A spring pushes a thumbscrew out of its ferrule with up to 4 N, and this ring on the screw's shank has to stop it against a web inside. The ring goes on from the tip, over an M3 thread, and must then hold on a knurl on the shank, 3.1 mm across. It moves in a 5.5 mm bore and must not pass the web's 4 mm hole, though the screw floats 0.45 mm each way. Measured from the web's back, the chassis face is 6.3 mm behind, and the ring travels 4.5 mm toward it without touching. Two per fan tray make 10,000 a year.

The bore is 3.05 mm: it slides over the 3 mm thread and is a 0.05 mm press on the shank's knurl. No clip or groove is needed.

An outside diameter of 4.6 mm leaves exactly the 0.45 mm float in the 5.5 mm bore. With the screw pushed fully to one side, the ring laps the web by 0.75 mm there, while its opposite edge lies 0.15 mm inside the hole. It is 0.6 mm wider than the hole, so it cannot slip through.

The travel leaves 1.8 mm before the chassis. A thickness of 1.2 mm uses most of that for grip and keeps 0.6 mm clear.

It is turned, drilled and parted from brass C360 bar in one set-up.

The model, in FreeCAD:

```python
"""Retaining washer."""

import FreeCAD as App
import Part
from FreeCAD import Vector

WASHER_D, WASHER_BORE, WASHER_T = 4.6, 3.05, 1.2  # it clears the thread and is pressed onto a knurl on the shank

washer = Part.makeCylinder(WASHER_D / 2, WASHER_T)
bore = Part.makeCylinder(WASHER_BORE / 2, WASHER_T + 2, Vector(0, 0, -1))

result = washer.cut(bore)
Part.show(result)
```
